400 a year. The ring stands still round a turning hub and passes vacuum from a hose into it, so that no hose winds up on a robot's tool axis.

Datum: the tool axis and the ring's mid-height; "up" is toward the wrist.
- Hub: 85.2 mm across, up to 60 rpm. It has a 4 mm air channel at mid-height and 2 mm O-rings 5.2 mm above and below, which run on the ring's bore. The ring is pushed on over them.
- Hub lip 9 mm above and gripper face 9 mm below hold the ring.
- Stay pin on the wrist: 5 mm across, parallel to the axis at radius 51.5 mm, coming down to 3 mm above mid-height. It stops the ring from turning.
- Hose elbow: G1/8, thread 5.5 mm long, radial at mid-height, 55° clockwise from the pin, seen from above.
- 70 kPa of vacuum, carton dust, 0 to 40 °C.

The ring rubs on O-rings and, at its ends, on aluminium, with little or no grease. Acetal slides well there. It is turned from tube, then milled for the pin and the port.

The bore is 85.5 mm, 0.15 mm clear of the hub, and widens at both ends so that the O-rings slip in uncut. At 17.5 mm high it has 0.5 mm of play in its 18 mm gap.

The outside is 112 mm. A flat at 55 mm from the axis seats the elbow, with a G1/8 thread 7 mm deep and a 5 mm hole on into the hub's channel. The lower O-ring passes this hole as the ring is pushed on. A sharp edge in the bore could nick it, so the hole's edge there is rounded by 0.5 mm and opens into the bore at the same gentle slope as the ring's ends. This mouth reaches 3 mm above and below mid-height; the O-rings in place begin at 4.2 mm, so they seal on whole bore. A plastic thread strips easily, so the elbow must be tightened gently.

The pin enters a slot 6 mm wide and 7 mm deep, open to the outside. With 0.5 mm on each side, a pin slightly out of place does not wedge the ring off centre. As it stops rotation, the pin still presses the ring sideways; the O-rings' squeeze resists this, and the hub stops it after 0.15 mm.

The model, in CadQuery:

```python
"""Swivel ring."""

import cadquery as cq

SIDE_Y = 46
SIDE_T = 11
RING_BORE = 85.5
RING_D = 112
RING_H = 17.5
SWIVEL_RING = [(r, side * z) for side, way in ((-1, 1), (1, -1)) for r, z in ((RING_BORE / 2, RING_H / 2 - 1.5), (RING_BORE / 2 + 0.6, RING_H / 2), (RING_D / 2 - 1, RING_H / 2), (RING_D / 2, RING_H / 2 - 1))[::way]]
PORT_TURN = 35
STAY_R = SIDE_Y + SIDE_T / 2
PORT_D, PORT_DEPTH, PORT_PITCH = 9.73, 7, 0.907  # G1/8
BORE_Z = (RING_BORE - RING_D) / 2 + 1  # the bore, seen from the port's flat
RING_WAY = [(0, 0), (0, 2.5), (BORE_Z + 0.2, 2.5), (BORE_Z - 0.8, 5), (BORE_Z - 0.8, 0)]  # half section of the 5 mm hole; its edge in the bore is rounded, and opens at the slope of the ring's ends, to spare the O-ring
RING_SLOT_W, RING_SLOT_DEEP = 6, 7
RING_SLOT = (STAY_R - 1, RING_D / 2 + 4)  # radii of the slot's end centres

# the port's flat, with x pointing out of the part
port = cq.Workplane("XY", origin=(RING_D / 2 - 1, 0, 0))

flat = port.box(2, 40, 40, centered=(False, True, True))

r = PORT_D / 2
core_r = r - PORT_PITCH / 2
core_depth = PORT_DEPTH + 3 * PORT_PITCH
thread = (
    port.polyline([(0, 0), (0, r), (-PORT_DEPTH, r), (-PORT_DEPTH, core_r), (-core_depth, core_r), (-core_depth, 0)])
    .close()
    .revolve(360, (0, 0), (1, 0))
)

way_section = (
    cq.Sketch()
    .polygon(RING_WAY + RING_WAY[:1])
    .vertices(cq.selectors.NearestToPointSelector((*RING_WAY[2], 0)))
    .fillet(0.5)
)
way = port.placeSketch(way_section).revolve(360, (0, 0), (1, 0))

slot = (
    cq.Workplane("XY", origin=(0, 0, RING_H / 2))
    .transformed(rotate=(0, 0, 90 - PORT_TURN))
    .center(sum(RING_SLOT) / 2, 0)
    .slot2D(RING_SLOT[1] - RING_SLOT[0] + RING_SLOT_W, RING_SLOT_W)
    .extrude(-RING_SLOT_DEEP)
)

swivel = (
    cq.Workplane("XZ")
    .polyline(SWIVEL_RING)
    .close()
    .revolve(360, (0, 0), (0, 1))
    .cut(flat)
    .cut(thread)
    .cut(way)
    .cut(slot)
)

result = swivel
```
